- The job: close the top of an unmanned aircraft's nose, yet leave the payload reachable from above.
- Lengths run from the nose tip, heights from the parting plane with the lower half.
- A removable cover takes over ahead of 445.6 mm and more than 56.4 mm above the plane. It is screwed to a separate lip that bonds inside this part.
- A navigation antenna's base sits on top at 521 mm. Its ring is 115 mm across, and its spigot of 63 mm passes through.
- Frames bond inside at 446 and 610.5 mm. At 612 mm the outline meets the pod, 264 mm wide and 135 mm high.
- The lower half carries most of the payload's 450 N landing load.
- Airspeed up to 120 km/h, sun and rain.
- Yearly need: 40.

With the cover off, only a belt remains ahead of 446 mm, so this part is a rim at the front and a full arch behind. One moulding keeps both in line with the lower half. I use carbon fabric on a foam core, 1.5 mm thick, laid up in a female mould and cured.

I lay up the whole half nose and cut the opening afterwards, because a trimmed edge is more accurate than a moulded one. The cut lies 0.8 mm from the cover's edges all along, enough for paint and for lifting the cover off. The belt is 55.5 mm high, and the lip bonds inside its upper edge.

The antenna hole is 64 mm, half a millimetre clear round the spigot. It leaves 43 mm of skin to the opening and 59 mm to the joint, and the ring covers its edge.

CAD program (build123d, mm):

```python
"""Nose top. Stations run aft from the nose tip, along -Y; heights (z) run up from a datum 430 below the parting plane."""

import math
from bisect import bisect
from collections import namedtuple
from functools import cache
from itertools import accumulate
from build123d import *

Hull = namedtuple("Hull", "rows nose tail")  # rows: station, centre, half width, bottom, widest line, top, fullness; domes: depth, fullness
BOND = 0.15  # how far the skin stops short of the joint with the pod
SEAM = 0.09  # half of the bonded seam between two half shells
DRAFT, OVERRUN = 3, 30  # of the moulds, and how far they run on past a skin's trimmed end
SKIN = 1.5
POD_Z = 430
POD = Hull(((0, 0, 124, 282, POD_Z, 556, 2.5), (200, 0, 125, 280, POD_Z, 557, 2.5), (420, 0, 128, 276, POD_Z, 561, 2.7), (660, 0, 132.5, 271, POD_Z, 566, 3.3),
            (750, 0, 132.5, 271, POD_Z, 568, 3.4), (950, 0, 124, 278, POD_Z, 565, 3.4), (1140, 0, 110, 290, POD_Z, 546, 3.4)), (420, 2.15), None)
NOSE_JOINT = 612
NOSE_COVER_Z, NOSE_COVER_END = 486, 446
HATCH_Z = 502
NOSE_ANTENNA = 521


def blend(rows, at):
    """The row at a place, on curves that pass through the given rows and never overshoot them."""
    rates = [[(v - u) / (b[0] - a[0]) for u, v in zip(a, b)] for a, b in zip(rows, rows[1:])]
    slopes = [rates[0], *([2 * p * q / (p + q) if p * q > 0 else 0 for p, q in zip(a, b)] for a, b in zip(rates, rates[1:])), rates[-1]]
    k = min(max(bisect([r[0] for r in rows], at) - 1, 0), len(rows) - 2)
    h = rows[k + 1][0] - rows[k][0]
    t = (at - rows[k][0]) / h
    return [(1 + 2 * t) * (1 - t) ** 2 * a + t * (1 - t) ** 2 * h * p + t * t * (3 - 2 * t) * b + t * t * (t - 1) * h * q for a, b, p, q in zip(rows[k], rows[k + 1], slopes[k], slopes[k + 1])]


@cache
def hull_row(hull, station):
    """Centre, half width, bottom, widest line, top and fullness at a station, with the domed ends."""
    _, x, half, low, mid, top, full = blend(hull.rows, station)
    for dome, depth in ((hull.nose, station - hull.rows[0][0]), (hull.tail, hull.rows[-1][0] - station)):
        if dome and depth < dome[0]:
            f = (1 - (1 - depth / dome[0]) ** dome[1]) ** (1 / dome[1])
            half, low, top = half * f, mid + (low - mid) * f, mid + (top - mid) * f
    return x, half, low, mid, top, full


def hull_point(hull, station, angle, side):
    """A point of the skin: the angle runs from the right rim (0) to the left one (180), above (side 1) or below (-1)."""
    x, half, low, mid, top, full = hull_row(hull, station)
    c, s = math.cos(math.radians(angle)), math.sin(math.radians(angle))
    r, high = (abs(c) ** full + abs(s) ** full) ** (-1 / full), top - mid if side > 0 else mid - low
    return Vector(x + (half - math.tan(math.radians(DRAFT)) * high * r * s) * r * c, -station, mid + side * high * r * s)


def hull_plane(hull, station, angle, side, inset=0.0):
    """The plane that touches the skin there, set in by a wall; it faces outward."""
    along = hull_point(hull, station + 0.001, angle, side) - hull_point(hull, station - 0.001, angle, side)
    across = hull_point(hull, station, angle + 0.01, side) - hull_point(hull, station, angle - 0.01, side)
    out = across.normalized().cross(along.normalized()).normalized() * side
    return Plane(hull_point(hull, station, angle, side) - out * inset, x_dir=along, z_dir=out)


def hull_arc(hull, station, side, inset, flat):
    """Points across half of the hull, a wall inside the skin; flat keeps them in one plane."""
    places = [hull_plane(hull, station, 180 * k / 20, side, inset).origin for k in range(21)]
    y, mid = sum(p.Y for p in places) / len(places), hull_row(hull, station)[3]
    return [Vector(p.X, y if flat else p.Y, mid if k in (0, 20) else p.Z) for k, p in enumerate(places)]


def curve(points):
    return Edge.make_spline(points, parameters=list(range(len(points))))


def lines(*points):
    return [Edge.make_line(a, b) for a, b in zip(points, points[1:])]


def hull_wire(hull, station, inset=0.0, side=0, skirt=0.0, flat=True):
    """The outline at a station: all round, or one half with a skirt past the widest line."""
    if side:
        arc = hull_arc(hull, station, side, inset, flat)
        flare = Vector(skirt * math.tan(math.radians(DRAFT)), 0, 0)
        return Wire([curve(arc), *lines(arc[-1], arc[-1] - flare - Vector(0, 0, side * skirt), arc[0] + flare - Vector(0, 0, side * skirt), arc[0])])
    above, below = (hull_arc(hull, station, way, inset, flat) for way in (1, -1))
    below = [above[0], *(Vector(p.X, above[0].Y if flat else p.Y, p.Z) for p in below[1:-1]), above[-1]]
    return Wire([curve(above), curve(below[::-1])])


@cache
def hull_body(hull, start, end, inset=0.0, side=0, skirt=0.0):
    """The hull between two stations, lofted through sections that lie closer at the domed ends."""
    tips = [row[0] for row, dome in ((hull.rows[0], hull.nose), (hull.rows[-1], hull.tail)) if dome]
    start, end = max(start, tips[0] + 0.04), min(end, tips[1] - 0.04) if hull.tail else end
    fine = [start + (end - start) * (1 - math.cos(math.pi * k / 600)) / 2 for k in range(601)]
    step = lambda s: min([30, *(hull_row(hull, (start + end) / 2)[1] / 8 + abs(s - tip) / 8 for tip in tips)])
    run = [0, *accumulate(math.hypot(b - a, hull_row(hull, b)[1] - hull_row(hull, a)[1]) / step(a) for a, b in zip(fine, fine[1:]))]
    count = max(round(run[-1]), 6)
    stations = [start, *(fine[bisect(run, run[-1] * k / count)] for k in range(1, count)), end]
    return Solid.make_loft([hull_wire(hull, s, inset, side, skirt, flat=s in (start, end)) for s in stations])


def hull_band(hull, start, end, outer, inner, side=1):
    """The layer between two depths under half of a hull's skin, run on past both stations."""
    return hull_body(hull, start - OVERRUN, end + OVERRUN, outer, side, 1).cut(hull_body(hull, start - OVERRUN - 8, end + OVERRUN + 8, inner, side, 6))


@cache
def hull_skin(hull, start, end, wall, side):
    """A moulded half shell between two stations, trimmed just short of the parting."""
    parting = hull_row(hull, (start + end) / 2)[3] + side * SEAM
    with BuildPart() as skin:
        add(hull_band(hull, start, end, 0, wall, side))
        add(block((-300, 300), (start, end), (parting, parting + side * 300)), mode=Mode.INTERSECT)
    return skin.part


def block(x, stations, z):
    """A box between two offsets, two stations and two heights."""
    return Solid.make_box(abs(x[1] - x[0]), abs(stations[1] - stations[0]), abs(z[1] - z[0]), Plane((min(x), -max(stations), min(z))))


@cache
def slot_plan(x, station, width, length, radius):
    """A round-cornered window, or a round one if the radius is half of both sizes."""
    with BuildSketch() as plan:
        with Locations((x, -station)):
            if width == length == 2 * radius:
                Circle(radius)
            else:
                RectangleRounded(width, length, radius)
    return plan.sketch


def prism(plan, low, high):
    return Solid.extrude(Pos(0, 0, low) * plan.face(), (0, 0, high - low))


def antenna_hole_plan():
    return slot_plan(0, NOSE_ANTENNA, 64, 64, 32)


with BuildPart() as shell:
    add(hull_skin(POD, 0, NOSE_JOINT - BOND, SKIN, 1))
    add(block((-200, 200), (0, NOSE_COVER_END + 0.4), (NOSE_COVER_Z - 0.4, 600)), mode=Mode.SUBTRACT)
    add(prism(antenna_hole_plan(), HATCH_Z, 600), mode=Mode.SUBTRACT)

result = shell.part
```
